The left arm of a toy robot, with a four-fingered fist, posed by hand. In mm; x from the robot's centre plane, the rest from the shoulder axis.

- Shoulder wall: x 34.2 to 36.2, hole 9.85. Inner bearing: x 28.4 to 31.4, bore 11.45. Both are split along the axis, so the arm is laid in.
- Friction ring, 9 × 1.5, works in the inner bearing.
- Stops: a notch in the wall runs 8.2 ahead of the axis. Its end spans 2.7 below to 3.9 above the axis, and it opens 4° a side toward the axis. Swing from rest: 12° down, 20° up.
- Palm plate on the inner side, x 36.5: plug 11.2 × 16, 1.2 deep; pegs 2.1 across, to 4 deep, 32.4 ahead, 2.8 and 11.8 below.
- Reach at most 50 ahead; x at most 52.

Load: 30 N on the hand, 32.4 ahead and 7.3 below, inward or down. 100,000 a year.

The arm is one ABS moulding: a forearm shell of 1.7 mm, open on its inner side, where the palm plate closes only the hand, with the shoulder stub in the same piece.

The stub has a 9.6 mm waist that turns in the shoulder wall. The 11.2 mm collar behind it cannot pass the 9.85 mm hole, so the closed torso holds the arm. A 9 mm groove takes the ring, which the bearing squeezes from 1.5 to 1.2 mm. A bore of about 6 mm keeps the stub's wall under 3 mm.

An inward 30 N, 33.2 mm from the axis, bends the waist with 30 × 33.2 = 1,000 N mm, about 14 MPa. Two ribs carry that load from the forearm to the stub.

A downward 30 N lands on the lug in the notch. With a lever of 5.4 mm it takes 30 × 32.4 / 5.4 = 180 N, or 27 MPa on the 3.5 × 1.9 mm of its flank that bear, which needs a test. The flanks are angled to lie flat on the leaning stops.

Two posts inside take the palm's pegs.

The part in build123d (millimetres):

```python
"""Left arm, drawn in its place on the robot: the shoulder axis lies at y -2, z 65.4, and the hand points toward -y."""

from functools import cache
from math import cos, hypot, pi, radians, sin, tan
from build123d import *

DRAFT = 1
FINE_DRAFT = 0.7  # on ribs, bosses and bores
SHUT_OFF = 4  # on the edges of windows, where the halves of a mould shut on each other
SPLIT = -2  # y of a joint in the torso, whose shoulders would not leave a mould in one piece
SHOULDER = (SPLIT, 65.4)
ARM_FACE, ARM_BALL, ARM_FULL = 36.5, (8.8, 6.6), 2.45
ARM = [(-44.2, 54, 61.5, 39.5), (-43.6, 51, 64.6, 42.2), (-42, 49, 66.8, 44.3), (-39, 47.6, 68.4, 45.7), (-34, 46.8, 69.1, 46.4), (-29, 47.4, 68.1, 46.3), (-24, 49.2, 67.1, 45.7),
       (-17, 52, 68, 44.3), (-10, 54.6, 70, 42.8), (-5, 57, 71.4, 41.8), (-1, 60, 71, 40.5)]
FINGERS = [(64.2, -43.6, 2.2, 41.2), (59.7, -44.6, 2.4, 43), (55.2, -44.2, 2.2, 42.6), (51.2, -42.9, 1.9, 41.6)]  # z, y, radius, x of the tip
BADGE, BADGE_R = (-24.6, 58.2), 6.4
ARM_LINES = [((-42.4, -72), (-42.4, 72)), ((-38.7, -78), (-38.7, 78)), ((-38.1, 17), (-31.4, 17)), ((-32.6, 27), (-32.6, 40)), ((-30.8, 24), (-30.8, 78)),
             *[((y, 50), (y, 78)) for y in (-27, -25.8, -24.6, -23.4)]]  # engraved, from and to: y, turn
ARM_STUD = (-35.2, 33)
STUB_D = 11.2
STUB_BORE = 6.2
STUB_END = 28
RING_D = 9
RING_GROOVE = (29.6, 31.6)
JOURNAL_D, JOURNAL_X = 9.6, 34  # the waist of the stub, which turns in the shoulder's wall
ARM_RANGE, STOPS, STOP_LUG = (-12, 20), (-2.7, 3.9), (3.3, 7.8)  # heights of the two stops over the axis at the end of their notch; root and reach of the lug
STOP_NOTCH = STOP_LUG[1] + 0.4
ARM_RIBS = [((-8, 65.3), (-26.5, 61.2)), ((-4.5, 61), (-26.5, 54.8))]  # from and to: y, z
PALM_PEGS = [(-34.4, 53.6), (-34.4, 62.6)]


def along(rows, at):
    """The row at `at` in the first column, on curves that pass through the rows and never overshoot them."""
    k = max(0, min(len(rows) - 2, sum(r[0] <= at for r in rows) - 1))
    rate = lambda i: [(v - u) / (rows[i + 1][0] - rows[i][0]) for u, v in zip(rows[i], rows[i + 1])]
    slope = lambda i: [2 * p * q / (p + q) if p * q > 0 else 0 for p, q in zip(rate(max(i - 1, 0)), rate(min(i, len(rows) - 2)))]
    h = rows[k + 1][0] - rows[k][0]
    t = (at - rows[k][0]) / h
    return [(1 + 2 * t) * (1 - t) ** 2 * a + t * (1 - t) ** 2 * h * p + t * t * (3 - 2 * t) * b + t * t * (t - 1) * h * q for a, b, p, q in zip(rows[k], rows[k + 1], slope(k), slope(k + 1))]


def spaced(rows, count, columns):
    """So many rows at even steps, measured over the given columns."""
    run = [0]
    for a, b in zip(rows, rows[1:]):
        run.append(run[-1] + max(hypot(b[0] - a[0], b[c] - a[c]) for c in columns))
    return [along([(s, *r) for s, r in zip(run, rows)], run[-1] * k / (count - 1))[1:] for k in range(count)]


def turns(count, first=pi / 2):
    return [first + 2 * pi * k / count for k in range(count)]


def oval(turn, above, below=None):
    """A point of the unit outline; a fullness of 2 is an ellipse, 4 nearly square."""
    n = above if sin(turn) >= 0 or below is None else below
    r = (abs(cos(turn)) ** n + abs(sin(turn)) ** n) ** (-1 / n)
    return r * cos(turn), r * sin(turn)


def skin(rings, grow=0, ends=None, ruled=False):
    """A solid lofted through rings of points, grown by so much along its normals; ends is the way that its two flat ends face."""
    rings = [[Vector(p) for p in ring] for ring in rings]
    last, count = len(rings) - 1, len(rings[0])
    if grow:
        normals = [[(ring[(j + 1) % count] - ring[j - 1]).cross(rings[min(i + 1, last)][j] - rings[max(i - 1, 0)][j]).normalized() for j in range(count)] for i, ring in enumerate(rings)]
        middle = rings[last // 2]
        way = grow if sum(n.dot(p - middle[j - count // 2]) for j, (p, n) in enumerate(zip(middle, normals[last // 2]))) > 0 else -grow
        rings = [[p + n * way for p, n in zip(ring, ns)] for ring, ns in zip(rings, normals)]
        for i in (0, last):
            level = sum(p.dot(Vector(ends)) for p in rings[i]) / count
            rings[i] = [p + Vector(ends) * (level - p.dot(Vector(ends))) for p in rings[i]]
    if ruled:
        hoops = [Edge.make_spline(ring + ring[:1], parameters=list(range(count + 1))) for ring in rings]
        sides, rims = [Face.make_surface_from_curves(a, b) for a, b in zip(hoops, hoops[1:])], [hoops[0], hoops[-1]]
    else:
        sides = [Face.make_surface_from_array_of_points([ring + ring[:1] for ring in rings], tol=0.01, min_deg=3)]
        rims = [edge for edge in sides[0].edges() if (edge @ 0 - edge @ 1).length < 1e-5]
    return Solid(Shell(sides + [Face(Wire([rim])) for rim in rims]))


@cache
def forearm(side, grow=0):
    rings = []
    for y, bottom, top, out in spaced(ARM, 22, (1, 2, 3)):
        y = ARM[0][0] - grow + (y - ARM[0][0]) * (1 + grow / (ARM[-1][0] - ARM[0][0]))
        rings.append([(side * (ARM_FACE - 1 + (out + grow - ARM_FACE + 1) * u), y, (top + bottom) / 2 + ((top - bottom) / 2 + grow) * v)
                      for u, v in (oval(t, ARM_FULL) for t in turns(24, pi))])
    return skin(rings)


def facing(at, way, x_dir=None):
    return Location(Plane(origin=at, z_dir=way, x_dir=x_dir))


def post(tip, root, d, draft=FINE_DRAFT):
    """A round boss or core pin, d across at its tip and thicker toward its root."""
    way = Vector(root) - Vector(tip)
    seat = Plane(origin=tip, z_dir=way)
    return Solid.make_cone(d / 2, d / 2 + way.length * tan(radians(draft)), way.length, seat) if draft else Solid.make_cylinder(d / 2, way.length, seat)


def slab(x, y, z, tip=None, draft=FINE_DRAFT):
    """A block between the given limits; with tip ("+Z", "-Y", ...) it is a rib that has this size at that end and grows toward its root."""
    x, y, z = sorted(x), sorted(y), sorted(z)
    if tip is None:
        return Solid.make_box(x[1] - x[0], y[1] - y[0], z[1] - z[0], Plane(origin=(x[0], y[0], z[0])))
    k = "XYZ".index(tip[1])
    levels, u, v = ((x, y, z)[(k + i) % 3] for i in range(3))
    wires = []
    for level, more in zip(levels[:: 1 if tip[0] == "-" else -1], (0, (levels[1] - levels[0]) * tan(radians(draft)))):
        corners = [(level, u[0] - more, v[0] - more), (level, u[1] + more, v[0] - more), (level, u[1] + more, v[1] + more), (level, u[0] - more, v[1] + more)]
        wires.append(Wire.make_polygon([c[-k:] + c[:-k] for c in corners]))
    faces = [Face(wire) for wire in wires] + [Face(Wire.make_polygon([a @ 0, a @ 1, b @ 1, b @ 0])) for a, b in zip(*(wire.edges() for wire in wires))]
    return Solid(Shell(faces))


def bead(start, end, r):
    """A rod with ball ends, for ribs, grooves and knuckles."""
    way = Vector(end) - Vector(start)
    with BuildPart() as rod:
        with BuildSketch(Plane(origin=start, x_dir=way, z_dir=way.cross(Vector(0.1, 0.2, 1)))):
            with Locations((way.length / 2, 0)):
                SlotCenterToCenter(way.length, 2 * r)
            split(bisect_by=Plane.XZ)
        revolve(axis=Axis(start, way))
    return rod.part


def shoulder_ball(grow=0):
    r, height = ARM_BALL[0] + grow, ARM_BALL[1] + grow
    with BuildPart() as dome:
        with BuildSketch(Plane(origin=(ARM_FACE - 0.5, *SHOULDER))):
            with BuildLine():
                crown = Spline(*[((height + 0.5) * u, r * v) for u, v in (oval(radians(a), ARM_FULL) for a in range(0, 91, 15))], tangents=((0, 1), (-1, 0.02)))
                Polyline(crown @ 1, (0, 0), crown @ 0)
            make_face()
        revolve(axis=Axis((0, *SHOULDER), (1, 0, 0)))
    return dome.part


def arm_point(y, turn, lift=0):
    """On the forearm's skin; a turn of 0 is its outer side, 90 its top."""
    _, bottom, top, out = along(ARM, y)
    u, v = oval(radians(turn), ARM_FULL)
    return Vector(ARM_FACE - 1 + (out + lift - ARM_FACE + 1) * u, y, (top + bottom) / 2 + ((top - bottom) / 2 + lift) * v)


def arm_line(start, end):
    """An engraved line between two places (y, turn) of the forearm."""
    path = Edge.make_spline([arm_point(*(a + (b - a) * k / 12 for a, b in zip(start, end)), 0.17) for k in range(13)])
    with BuildPart() as line:
        with BuildSketch(Plane(origin=path @ 0, z_dir=path % 0, x_dir=(path % 0).cross(Vector(0, 1, 0) if start[0] == end[0] else Vector(0, 0, 1)) * (1 if start[0] == end[0] else -1))):
            Circle(0.42)
        sweep(path=path)
    return line.part


def arm_x(y, z, grow=0):
    """Where the arm's outer face lies at y and z."""
    _, bottom, top, out = along(ARM, y)
    return ARM_FACE - 1 + (out + grow - ARM_FACE + 1) * (1 - abs((z - (top + bottom) / 2) / ((top - bottom) / 2 + grow)) ** ARM_FULL) ** (1 / ARM_FULL)


def lug_flank(swing, height, lean):
    """y and z of the flank that lies on a leaning stop when the arm has swung so far."""
    off_axis, slope = height * cos(radians(lean)) + STOP_NOTCH * sin(radians(lean)), radians(swing + lean)
    return [(SPLIT - reach, SHOULDER[1] + (off_axis - reach * sin(slope)) / cos(slope)) for reach in STOP_LUG]


@cache
def make_arm(side=1):
    if side < 0:
        with BuildPart() as arm:
            add(make_arm(1))
            mirror(about=Plane.YZ, mode=Mode.REPLACE)
        return arm.part
    with BuildPart() as arm:
        add(forearm(1))
        for line in ARM_LINES:
            add(arm_line(*line), mode=Mode.SUBTRACT)
        with Locations(facing(arm_point(*ARM_STUD, 0.1), (1, 0, 0.33))):
            Torus(1.25, 0.38, mode=Mode.SUBTRACT)
        add(shoulder_ball())
        with BuildSketch(Plane(origin=(0, *BADGE), x_dir=(1, 0, 0), z_dir=(0, 1, 0.2))):  # the wrist's badge
            with BuildLine():
                wall = Line((43, BADGE_R + 0.15), (45.6, BADGE_R - 0.1))
                rim = ThreePointArc(wall @ 1, (46.35, BADGE_R - 0.75), (46.1, BADGE_R - 1.6))
                crown = TangentArc((47.5, 0), rim @ 1, tangent=(0, 1))
                Polyline(crown @ 0, (43, 0), wall @ 0)
            make_face()
        revolve(axis=Axis((0, *BADGE), (1, 0, 0)))
        add(bead((46.6, BADGE[0] + 0.4, BADGE[1] - 2.6), (46.6, BADGE[0] + 0.4, BADGE[1] + 2.6), 1.35))
        for z, y, r, knuckle in FINGERS:
            finger, length = Plane(origin=(ARM_FACE - 1, y - 0.3, z), x_dir=(1, 0.2, 0), z_dir=(0, 0, 1)), knuckle - ARM_FACE + 1
            with BuildSketch(finger):
                with BuildLine():
                    first = ThreePointArc((0, r), (length * 0.3, r), (length * 0.6, r - 0.45))
                    second = Spline(first @ 1, (length * 0.8, r - 0.35), (length, 0), tangents=((1, 0.25), (0, -1)))
                    Polyline(second @ 1, (0, 0), first @ 0)
                make_face()
            revolve(axis=Axis(finger.origin, finger.x_dir))
        with Locations(facing((ARM_FACE + ARM_BALL[1] + 0.1, *SHOULDER), (1, 0, 0))):
            Torus(1.45, 0.42, mode=Mode.SUBTRACT)
        split(bisect_by=Plane.YZ.offset(ARM_FACE))
        with BuildPart(mode=Mode.SUBTRACT):
            add(forearm(1, -1.7))
            add(slab((30, 50), (-50, SPLIT - 6.2), (40, 80), "+X"), mode=Mode.INTERSECT)
        add(shoulder_ball(-1.7), mode=Mode.SUBTRACT)
        with BuildPart():  # ribs that carry a sideways push to the stub
            with BuildSketch(Plane.YZ.offset(ARM_FACE + 0.1)):
                for start, end in ARM_RIBS:
                    SlotCenterPoint((Vector(start) + Vector(end)) / 2, end, 1.4)
            extrude(amount=11, taper=-FINE_DRAFT)
            add(forearm(1, -0.8), mode=Mode.INTERSECT)
        with BuildSketch(Plane.YZ.offset(JOURNAL_X + 0.3)):  # the lug, whose flanks land flat on the two stops
            flanks = [lug_flank(*stop) for stop in zip(ARM_RANGE, STOPS, (-SHUT_OFF, SHUT_OFF))]
            Polygon(*flanks[0][::-1], *flanks[1], align=None)
        extrude(amount=7, dir=(1, 0, 0), taper=-FINE_DRAFT)
        with BuildSketch(Plane.XY.offset(SHOULDER[1])):  # stub with a waist and the ring's groove
            with Locations((0, SPLIT)):
                r, waist = STUB_D / 2, JOURNAL_D / 2
                Polygon((STUB_END, STUB_BORE / 2), (41.4, STUB_BORE / 2 - 0.15), (41.2, r + 0.12), (ARM_FACE - 0.1, r + 0.03), (ARM_FACE - 0.1, waist), (JOURNAL_X, waist),
                        (JOURNAL_X, r), (RING_GROOVE[1], r), (RING_GROOVE[1], RING_D / 2), (RING_GROOVE[0], RING_D / 2), (RING_GROOVE[0], r),
                        (STUB_END + 0.4, r), (STUB_END, r - 0.4), align=None)
        revolve(axis=Axis((0, *SHOULDER), (1, 0, 0)))
        add([post((ARM_FACE + 1.2, *at), (arm_x(*at) - 1, *at), 4.2, DRAFT) for at in PALM_PEGS])
        add([post((ARM_FACE, *at), (ARM_FACE + 4.1, *at), 2.2, 0) for at in PALM_PEGS] + [post((arm_x(*at) - 2, *at), (ARM_FACE + 4, *at), 1.9, 2) for at in PALM_PEGS], mode=Mode.SUBTRACT)
    return arm.part


result = make_arm(1)
```
